- Closes the underside of a tiny see-through servo; 500,000 a year.
- Datum: middle of the seam with the case above, z up. That case is 20 x 8.4 mm; the base may reach z = -8.2. Inside, from x = 3.1 to 4.3, the case is 6.3 mm wide and, but for the motor, free up to z = 1.15.
- Motor, Ø6, upright at x = 5.76: its rear end is at z = -5.25 and needs sideways support.
- Circuit board, 6.2 mm wide, from x = -7.75 to 2.25, underside at z = 0, with the potentiometer on top: back it at its edges.
- Two motor wires, Ø0.4, loop under the board from x = -6.3 to 2.2, within y = ±2.1: leave them room.
- Flat lead, 0.8 x 2.4 mm, leaves on edge at x = -10 and must be gripped. A tongue 1.15 mm wide on the upper case reaches down to z = -2.7 above it.
- Four 0.8 x 16 mm screws at x = ±8.75, y = ±2.95, heads Ø1.6 x 0.6, pass up through this part. They bite from z = 7.8 and must end below z = 11. No head may stand out of the base.

The cover is a cup 6.6 mm high, moulded in clear ABS with 1.05 mm walls and half a degree of draft, so it leaves a straight-pull mould.

Its rim is 0.1 mm smaller than the case above on every side, so a small mismatch never stands proud. The floor is 1.15 mm thick and clears the motor by 0.2 mm. Two ribs cradle the motor and rise 1 mm past the rim, with a chamfer to find their way into the case.

Four ledges stop 0.1 mm short of the board and back it near its corners.

The lead's slot narrows through a funnel to 0.65 mm, which squeezes the 0.8 mm insulation by a fifth. It is open at the rim, so the lead is laid in from above and the mould needs no slide.

Corner recesses 0.8 mm high hide the 0.6 mm heads. They put the screw tips at z = 10.2, which is 2.4 mm of thread.

The part in build123d (millimetres):

```python
"""Bottom cover. Origin: middle of the base."""

from math import radians, tan
from build123d import *

CASE_L, CASE_W, CORNER_R = 20, 8.4, 0.5
BOTTOM_H = 6.6
WALL = DECK = ROOF = 1.05  # thick enough to fill; thinner only beside the motor and screws
DRAFT, EDGE_R, ROOM_R, ROOM_CORNER_R = 0.5, 0.2, 0.25, 0.4
LEAN = tan(radians(DRAFT))
BOTTOM_STEP = 0.1  # the bottom cover stands this far inside the middle case
RECESS, RECESS_H = 2.3, 0.8  # corner recesses for the screw heads
FLOOR = 1.15
POST_R = 1.0
MOTOR_POST_R = 1.2
CRADLE_X, CRADLE_Y, CRADLE_T, CRADLE_LIP_H = 3.7, 2.0, 1.2, 1.0
BOARD_LEDGES, BOARD_LEDGE_Y = ((-7.1, 1.2), (2.4, 1.6)), 2.3  # x and length of each pair
END_PLAY = 0.05
SEAT_PLAY = 0.1
GLUE_GAP = 0.1
CASE_LEAD_IN = 0.3
SCREW_X, SCREW_Y = 8.75, 2.95
SCREW_HOLE = 0.9
STAGES = [(0.15, 10, 29), (0.15, 10, 45), (0.3, 9, 20), (0.3, 9, 20), (0.3, 9, 20)]  # the servo's gears: module, pinion teeth, wheel teeth; here they only give the motor's place
CENTRE_ALLOWANCE = 0.02
CENTRES = [m * (pinion + wheel) / 2 + CENTRE_ALLOWANCE for m, pinion, wheel in STAGES]
OUTPUT_X = -5.7
PIN_A_X = OUTPUT_X + CENTRES[4]
PIN_B_X = PIN_A_X + CENTRES[1]
MOTOR_X = PIN_B_X + CENTRES[0]
MOTOR_D = 6
CORE_D = 0.8
LEAD_Z = 2.4
SLOT_W, GRIP_W, FUNNEL_H = 1.3, 0.65, 0.3  # the jaws squeeze the insulation by a fifth
BOARD_Z = BOTTOM_H
SEAT_R = (MOTOR_D + GLUE_GAP) / 2
LEAD_W = 3 * CORE_D
SLOT_Z = LEAD_Z - LEAD_W / 2
TONGUE_Z = SLOT_Z + LEAD_W + FUNNEL_H
SCREW_SPOTS = [(sx * SCREW_X, sy * SCREW_Y) for sx in (-1, 1) for sy in (-1, 1)]
POSTS = [(-SCREW_X, POST_R), (SCREW_X, MOTOR_POST_R)]
UP = (Align.CENTER, Align.CENTER, Align.MIN)


def level(z):
    return Plane.XY.offset(z)


def under(z):
    """The plane at height z, facing down."""
    return Plane((0, 0, z), x_dir=(1, 0, 0), z_dir=(0, 0, -1))


def both_sides(xs, y):
    return [(x, side * y) for x in xs for side in (-1, 1)]


def tapered(outline, height, end_r=0, lead_in=0):
    """The outline drawn out along its normal, with draft on every wall and the far end rounded or chamfered."""
    start = Plane(outline.face())
    with BuildPart() as prism:
        extrude(outline, amount=height)
        draft(prism.faces().filter_by(Axis.Z, reverse=True), start, DRAFT)
        if end_r:
            fillet(edges_at(prism, start.offset(height).origin.Z), end_r)
        if lead_in:
            chamfer(edges_at(prism, start.offset(height).origin.Z), lead_in)
    return prism.part


def rib(x, y, length, width, plane, height, lead_in=0):
    with BuildSketch(plane, mode=Mode.PRIVATE) as outline:
        with Locations((x, y)):
            Rectangle(length, width)
    return tapered(outline.sketch, height, lead_in=lead_in)


def edges_at(part, z):
    return part.edges().filter_by(Plane.XY).filter_by_position(Axis.Z, z - 0.001, z + 0.001)


def case_room(length, width, plane):
    """The inside of a lower case part, between its four screw posts."""
    with BuildSketch(plane) as outline:
        Rectangle(length, width)
        for x, radius in POSTS:
            with Locations(*both_sides([x], SCREW_Y)):
                Circle(radius, mode=Mode.SUBTRACT)
        fillet(outline.vertices(), ROOM_CORNER_R)
    return outline.sketch


def cross(length, width, z):
    """The base between the corner recesses, facing down."""
    with BuildSketch(under(z)) as outline:
        Rectangle(length, width - 2 * RECESS)
        Rectangle(length - 2 * RECESS, width)
        fillet(outline.vertices(), CORNER_R)
    return outline.sketch


def lead_slot():
    """The slot in the bottom cover's end wall: wide for the tongue, then a funnel to the jaws that squeeze the lead."""
    half = [
        (GRIP_W / 2 - LEAD_W * LEAN, SLOT_Z),
        (GRIP_W / 2, SLOT_Z + LEAD_W),
        (SLOT_W / 2, TONGUE_Z),
        (SLOT_W / 2 + (BOTTOM_H - TONGUE_Z) * LEAN, BOTTOM_H),
    ]
    with BuildSketch(Plane.YZ.offset(-CASE_L / 2)) as outline:
        Polygon(*half, *[(-y, z) for y, z in half[::-1]], align=None)
    return outline.sketch


length, width = CASE_L - 2 * BOTTOM_STEP, CASE_W - 2 * BOTTOM_STEP
inner_y, top = width / 2 - WALL, RECESS_H + 2 * EDGE_R
with BuildPart() as cover:
    with BuildSketch(under(BOTTOM_H)):
        RectangleRounded(length, width, CORNER_R)
    extrude(amount=BOTTOM_H - RECESS_H, taper=DRAFT)
    fillet(edges_at(cover, RECESS_H), EDGE_R)
    narrowing = 2 * LEAN * (BOTTOM_H - top)
    add(tapered(cross(length - narrowing, width - narrowing, top), top, EDGE_R))

    # room for the wires and the motor's rear end
    add(tapered(case_room(length - 2 * WALL, 2 * inner_y, under(BOTTOM_H)), BOTTOM_H - FLOOR, ROOM_R), mode=Mode.SUBTRACT)

    # ledges that back the board and the potentiometer on it
    outer_y = (CASE_W - SEAT_PLAY) / 2 - WALL
    for x, ledge_l in BOARD_LEDGES:
        for _, y in both_sides([x], (BOARD_LEDGE_Y + outer_y + EDGE_R) / 2):
            add(rib(x, y, ledge_l, outer_y + EDGE_R - BOARD_LEDGE_Y, level(FLOOR), BOARD_Z - 2 * END_PLAY - FLOOR))

    # ribs that cradle the motor, and rise into the middle case with a lead-in
    root_y = outer_y + (BOTTOM_H - FLOOR) * LEAN
    for x, y in both_sides([CRADLE_X], (CRADLE_Y + root_y) / 2):
        add(rib(x, y, CRADLE_T, root_y - CRADLE_Y, level(FLOOR), BOTTOM_H + CRADLE_LIP_H - FLOOR, CASE_LEAD_IN))
    with Locations((MOTOR_X, 0, FLOOR)):
        Cone(SEAT_R, SEAT_R + BOTTOM_H * LEAN, BOTTOM_H, align=UP, mode=Mode.SUBTRACT)

    extrude(lead_slot(), amount=2 * WALL, mode=Mode.SUBTRACT)
    with Locations(*[(x, y, RECESS_H) for x, y in SCREW_SPOTS]):
        Cylinder(SCREW_HOLE / 2, BOTTOM_H - RECESS_H, align=UP, mode=Mode.SUBTRACT)

result = cover.part
```
